Two earthed shutters in a switchgear cabinet are one panel, 230 mm high, the upper one turned over; at the right side of each, this part must link the panel to a lever that moves it 211.4 mm up or down. The lever's pivot is 316 mm in front of the panel's front face and, with the shutters shut, 240 mm below the lower panel's middle and 66 mm below the upper one's; its finger, 20 mm wide, swings from 21 degrees above level to 21 below for the lower panel, and the reverse for the upper. Inboard of the panel's right edge, the finger lies at 10 to 15 mm, a rail support begins at 24 mm and the panel's front lip at 30.5 mm; moving a shutter takes an estimated 150 N, half at each side, and 1,200 right-hand pieces are needed a year.

For 211.4 mm of travel from a swing of 42 degrees, the finger must drive the panel 211.4 / (2 × tan 21°) = 275.4 mm behind its pivot, which is 40.6 mm in front of the panel. Two 8 mm pins hold the finger there. They stand (20 + 8 + 0.5) / cos 21° = 30.5 mm apart, which leaves the finger 0.5 mm of play at the ends of the swing and 2.5 mm at level. At 30 mm apart it has 2 mm at level but none at the ends: 30 × cos 21° = 28 mm, which the finger and a pin's width fill, and the least cutting error or plating makes it bind there.

The drive point is 134.3 mm below the lower panel's middle and 171.7 mm below the upper one's. The mean is 153 mm, so one ear with that drop serves both. It is riveted 18.7 mm above one middle and 18.7 mm below the other, which are the same holes once the panel is turned over.

The ear is an angle of 4 mm S235, cut, folded and reamed for its pins. Its long leg runs 0.5 mm inside the finger, 4.5 mm clear of the rail support and outside the lip.

The part in OpenSCAD (millimetres):

```openscad
// Right shutter ear.
// Hangs from the shutter; the lever's finger runs between its two pins.
// Origin: on the long leg's outer face (15.5 inboard of the panel's right edge), at the panel's
// front face, midway between the rivets. x points to the right, y to the rear, z up.
// The constants in Y and Z are places in the cabinet, from its front and its floor.

$fn = 96;

ARM_PITCH = 310;
LOWER_Z = 1280;
UPPER_Z = LOWER_Z + ARM_PITCH;
MIDDLE_Z = (LOWER_Z + UPPER_Z) / 2;
SHUTTER_Y = 806;
LEVER_Y = 490;
LEVER_Z = [1040, 1524];
LEVER_L = 295;
LEVER_SWING = 42;
EAR_T = 4;
FINGER_W = 20;
FINGER_PLAY = 0.5;  // between the pins, at the ends of the swing
PIVOT_D = 8;
EAR_RIVET = [22, 15];
RIVET_HOLE_D = 6.5;
BEND_R = EAR_T;
FOOT_R = 8;
EPS = 0.01;

EAR_DROP = MIDDLE_Z - (LEVER_Z[0] + LEVER_Z[1]) / 2;  // from an ear's rivets to the lever
PIN_OFFSET = (FINGER_W + PIVOT_D + FINGER_PLAY) / 2 / cos(LEVER_SWING / 2);

pin = LEVER_Y + LEVER_L * cos(LEVER_SWING / 2) - SHUTTER_Y;
low = -PIN_OFFSET - EAR_DROP;
half = EAR_RIVET[1] + 13;
front = pin - 12;
back = pin + 22;
foot = low - 10;

function arc(centre, r, start, end, steps = 24) =
    [for (i = [0:steps])
        let (a = start + (end - start) * i / steps)
        centre + r * [cos(a), sin(a)]];

// The section of the folded sheet, seen along z.
module folded() {
    outer_r = BEND_R + EAR_T;
    centre = [-outer_r, -outer_r];
    end = -EAR_RIVET[0] - 13;
    polygon(concat(
        [[0, front]],
        arc(centre, outer_r, 0, 90),
        [[end, 0], [end, -EAR_T]],
        arc(centre, BEND_R, 90, 0),
        [[-EAR_T, front]]
    ));
}

// The hanging leg in y and z, with a rounded foot.
module leg() {
    hull() {
        translate([front, -half])
            square([back - front, 2 * half]);
        for (y = [front + FOOT_R, back - FOOT_R])
            translate([y, foot + FOOT_R])
                circle(FOOT_R);
    }
}

module right_shutter_ear() {
    difference() {
        union() {
            translate([0, 0, -half])
                linear_extrude(2 * half)
                    folded();
            translate([-EAR_T, 0, 0])
                rotate([90, 0, 90])
                    linear_extrude(EAR_T)
                        leg();
        }

        // Rivet holes
        for (z = [-EAR_RIVET[1], EAR_RIVET[1]])
            translate([-EAR_RIVET[0], EPS, z])
                rotate([90, 0, 0])
                    cylinder(d = RIVET_HOLE_D, h = EAR_T + 2 * EPS);

        // Pin holes
        for (z = [-PIN_OFFSET, PIN_OFFSET])
            translate([-EAR_T - EPS, pin, z - EAR_DROP])
                rotate([0, 90, 0])
                    cylinder(d = PIVOT_D, h = EAR_T + 2 * EPS);
    }
}

right_shutter_ear();
```
